Fitters open a robot's connection box to check or repair its lines, and this is the cover they take off. The box measures 290 × 200 mm outside. From its centre, four M6 threaded standoffs stand at (±113, ±84) mm, their tops 2.1 mm above the rim. On the rim lies a foam strip 6 mm wide and 3 mm thick, 5 mm in from the outer edge. The cover must press that strip evenly between standoffs up to 226 mm apart, keep out hall dust and take knocks from tools. Some of the lines carry 400 V to the motors, so the painted steel cover must be earthed through its screws to the box, which is itself earthed. A hundred are needed each year.

Even pressure on the foam decides the thickness. The standoffs limit the squeeze to 3 - 2.1 = 0.9 mm, or 30%, so the lid only has to stay flat over the 226 mm between screws. Flat DC01 sheet of 3.04 mm is about four times as stiff as 1.9 mm sheet, and needs no folded edge that would have to clear the box.

It is laser cut to 290 × 200 mm, flush with the box, with 3 mm corner radii so that hands and cables do not catch. Four 6.6 mm holes match the standoffs. The steel round them is masked when the lid is painted, and a toothed washer under each screw head bites into it there. This earths the lid through screws and standoffs; plain washers on paint would not.

Those holes lie inside the foam line, so dust can reach them under the screw heads. That is the weak spot of this layout, and the lid is not meant for hosing down.

The model, in FreeCAD:

```python
"""Interface lid."""

import FreeCAD as App
import Part
from FreeCAD import Vector


def both(size, about=0):
    return about - size, about + size


CLEARANCE = {3: 3.4, 4: 4.5, 5: 5.5, 6: 6.6, 8: 9, 10: 11, 12: 13.5, 16: 17.5, 20: 22}
MEDIUM = 3.04
CABINET_SIZE = {"l": 290, "w": 200, "screw": 6}
LID_R = 3
LID_BOLT_INSET = (32, 16)


def corner_bolts(size):
    """Screw seats under the lid."""
    x, y = LID_BOLT_INSET
    return [Vector(px, py, 0) for px in both(size["l"] / 2 - x) for py in both(size["w"] / 2 - y)]


def clear(shape, seats, d, grip):
    """Clearance holes that rise from the seats."""
    return shape.cut([Part.makeCylinder(CLEARANCE[d] / 2, grip, seat) for seat in seats])


def rounded(l, w, h, r):
    box = Part.makeBox(l, w, h, Vector(-l / 2, -w / 2, 0))
    upright = [e for e in box.Edges if e.BoundBox.ZLength > h / 2]
    return box.makeFillet(r, upright)


size = CABINET_SIZE

lid = rounded(size["l"], size["w"], MEDIUM, LID_R)
lid = clear(lid, corner_bolts(size), size["screw"], MEDIUM)

result = lid
Part.show(result)
```
